We need the eye that joins a balancer's rod to the pin in a robot's lower arm. Everything is measured from the pin's axis. A 22206 spherical roller bearing, 30 × 62 × 20, sits centrally, with a 36 × 62 × 7 lip seal on each side to keep its grease in and the dust out. The arm's clevis is 44 mm wide, and its floor lies 49 from the axis. On the other side comes the rod: a 40 mm body whose shoulder stands 72 from the axis, with an M24 stub 29 long. The rod pulls with up to 26 kN, and the eye rocks on the pin with each stroke. Yearly need: 400.

Bearing and seals add up to 34 mm and the clevis is 44 wide, so I make the eye 40 thick, with 2 mm free on each side. The head is 84 across: its radius of 42 leaves 7 to the clevis floor, and 11 mm of metal stands round the bearing. The pull spreads over about 890 mm², or 29 MPa on average.

The outline is flat, a round head whose flanks run straight to a foot 48 wide, so it is milled from 42CrMo4 plate. The foot is wider than the rod's shoulder and gives it a full seat.

The bearing goes in from one side against a 3 mm rib of 56 bore and is held by a circlip in a 65 mm groove. The bore is 0.015 under size to grip the outer ring. Both seals share that diameter. The M24 thread is 33.5 deep, so the stub never bottoms, and its drill hole, 38.5 deep, stops 2.5 short of the bearing's bore. The hole's end must be milled flat, as drawn: at that depth the point of a 21 mm drill would break through into the bore.

The part in CadQuery (millimetres):

```python
"""Rod eye. The pin's axis runs along x at z = 422, and the foot that meets the rod's shoulder lies at z = 350."""

import math
import cadquery as cq

SHOULDER_X = 305
PRESS = 0.03
LEAD = 1
CIRCLIP = {15: (14.3, 1.1, 1, 19), 35: (33, 1.6, 1.5, 41), 50: (47, 2.15, 2, 57), 60: (57, 2.15, 2, 69), 52: (55, 2.15, 2, 46), 62: (65, 2.15, 2, 54),
           28: (28.8, 1.3, 1.2, 24.6), 47: (48.2, 1.6, 1.5, 43.6)}
BEARING = {"61820": (100, 125, 13), "6012": (60, 95, 18), "61807": (35, 47, 7), "6902": (15, 28, 7), "6007": (35, 62, 14),
           "6205": (25, 52, 15), "61816": (80, 100, 10), "22206": (30, 62, 20), "6010": (50, 80, 16), "6001": (12, 28, 8)}
LIP_SEAL = {"Shaft": (80, 100, 10), "Tube 4": (60, 80, 8), "Tube 5": (37, 47, 7), "Shaft 6": (17, 25, 7), "Eye": (36, 62, 7), "Rod": (40, 48, 4)}
PIVOT_X = -332
EYE_R = 215
EYE_D = 84
EYE_WIDTH = 40
EYE_SHANK = 72
EYE_REST = SHOULDER_X - PIVOT_X - EYE_R
EYE_THREAD = 33.5
EYE_DRILL = 38.5
FOOT_Z = EYE_REST - EYE_SHANK
FOOT_Y = 20
FOOT_R = 4


def pressed(d):
    """The ground bore of a piece that is pressed onto a shaft of d."""
    return d - PRESS / 2


def clip_groove(d, z, way=1):
    """The span of the groove for a circlip that bears on a face at z, from above it (way 1) or below."""
    return tuple(sorted((z, z + way * CIRCLIP[d][1])))


def eye_outline():
    """The outline round the foot's two corners and the eye, in (y, z)."""
    rise = EYE_SHANK - FOOT_R
    # direction of the normal to the straight flank on the +y side
    flank = math.atan2(rise, -FOOT_Y) - math.acos((FOOT_R - EYE_D / 2) / math.hypot(FOOT_Y, rise))
    c, s = math.cos(flank), math.sin(flank)
    foot_y, foot_z = FOOT_Y + FOOT_R * c, FOOT_Z + FOOT_R + FOOT_R * s
    eye_y, eye_z = EYE_D / 2 * c, EYE_REST + EYE_D / 2 * s
    return (
        cq.Workplane("YZ", origin=(-EYE_WIDTH / 2, 0, 0))
        .moveTo(-FOOT_Y, FOOT_Z)
        .lineTo(FOOT_Y, FOOT_Z)
        .tangentArcPoint((foot_y, foot_z), relative=False)
        .lineTo(eye_y, eye_z)
        .threePointArc((0, EYE_REST + EYE_D / 2), (-eye_y, eye_z))
        .lineTo(-foot_y, foot_z)
        .tangentArcPoint((-FOOT_Y, FOOT_Z), relative=False)
        .close()
    )


_, seat, width = BEARING["22206"]
half = EYE_WIDTH / 2
seat_r = pressed(seat) / 2
lip_r = (seat - 6) / 2
seal_x = -half + LIP_SEAL["Eye"][2]
groove_r = CIRCLIP[seat][0] / 2
groove_0, groove_1 = clip_groove(seat, width / 2)

# half section (x, r) of the seal's seat, the lip, the bearing's seat and the circlip groove
bore = (
    cq.Workplane("XY", origin=(0, 0, EYE_REST))
    .polyline([
        (-half, 0), (-half, seat_r + LEAD), (-half + LEAD, seat_r), (seal_x, seat_r),
        (seal_x, lip_r), (-width / 2, lip_r), (-width / 2, seat_r),
        (groove_0, seat_r), (groove_0, groove_r), (groove_1, groove_r), (groove_1, seat_r),
        (half - LEAD, seat_r), (half, seat_r + LEAD), (half, 0),
    ])
    .close()
    .revolve(360, (0, 0), (1, 0))
)

foot = cq.Workplane("XY", origin=(0, 0, FOOT_Z))
thread = foot.circle(12).extrude(EYE_THREAD)
drill = foot.circle(10.5).extrude(EYE_DRILL)

result = eye_outline().extrude(EYE_WIDTH).cut(bore).cut(thread).cut(drill)
```
